- Crossmember at the front of a small tracked machine that levels screed. It ties two side plates together and keeps sand out of the bay behind it.
- Datum: floor z = 0, middle x = 0, wall's front face y = 0, y rearward.
- Side plates: inner faces at x = ±118, 10 mm thick, can be drilled anywhere between z = 14 and 56.
- Two track-tensioning screws press on the front face at x = ±105, z = 35, with up to 500 N each.
- A round foot, 230 mm across with its centre at y = 97, parks underneath with its top at z = 16. Grains of 8 mm must pass between; allow twice that.
- Ahead, a plate closes the front from z = 83 upward; overlap it.
- A pinion turns above, down to z = 118. The next wall stands at y = 22.
- Wet cement and sand; 150 a year.

The piece is a strut with a cut-out, so a sawn length of 90 × 10 flat bar in aluminium 6061 does it with little machining.

- **Length:** the ends are milled square at 236 mm and set the distance between the side plates.
- **Height:** it runs from z = 22 to 112. That overlaps the plate ahead by 29 mm and stays 6 mm under the pinion.
- **Arch:** over the foot the lower edge is milled up to z = 32, which gives 16 mm of air. The arch is 92 mm wide to each side. The legs' nearest corners stand 12 mm outside the foot's rim and 6 mm above its top, so 8 mm grains still pass there, though with less than twice their size: the gap is 13 mm, 3 mm short of the 16 mm asked. Before the wall is made, the legs' inner lower corners must be bevelled by 6 mm at 45°. The bevel's nearest point then stands 13.8 mm outside the rim and 9 mm above the foot's top, which opens the gap to 16.5 mm. Widening the whole arch to 97 mm on each side would clear the foot too, but would leave only 2 mm beyond the ends of the lower threads, too little for the drill's run-out.
- **Legs:** outside the arch the full section remains, and there the tensioning screws press, only 13 mm from the side plates.
- **Fastening:** each end has two M6 threads, 19 mm deep, at z = 30 and 48. They lie on either side of the 500 N push at z = 35.

The part in build123d (millimetres):

```python
"""Front wall, drawn lying on its rear face: x runs across from the machine's middle, y is the height above the floor, and z runs forward from the rear face."""

from build123d import *

HANDS = (-1, 1)  # left, right
BASE = (Align.CENTER, Align.CENTER, Align.MIN)
CUT = Mode.SUBTRACT
SIDE_X, WALL_T = 118, 10
ARCH_Z = 32
FRONT_ARCH_HALF = 92
FRONT_WALL_Z = 22
FRONT_WALL_TOP, FRONT_WALL_ZS = 112, (30, 48)


def on(point, way):
    """A place whose z axis points that way."""
    return Location(Plane(point, z_dir=way))


def block(x0, x1, y0, y1, z0, z1, mode=Mode.ADD):
    with Locations(((x0 + x1) / 2, (y0 + y1) / 2, (z0 + z1) / 2)):
        Box(abs(x1 - x0), abs(y1 - y0), abs(z1 - z0), mode=mode)


def holes(points, facing, d, depth):
    """Plain holes in a face that looks toward facing; a thread is drawn at its major diameter."""
    with Locations(*[on(p, -Vector(facing)) for p in points]):
        Cylinder(d / 2, depth, align=BASE, mode=CUT)


def wall_ends(zs):
    for hand in HANDS:
        holes([(hand * SIDE_X, z, WALL_T / 2) for z in zs], (hand, 0, 0), 6, 19)


with BuildPart() as wall:
    block(-SIDE_X, SIDE_X, FRONT_WALL_Z, FRONT_WALL_TOP, 0, WALL_T)
    block(-FRONT_ARCH_HALF, FRONT_ARCH_HALF, FRONT_WALL_Z, ARCH_Z, 0, WALL_T, CUT)
    wall_ends(FRONT_WALL_ZS)

result = wall.part
```
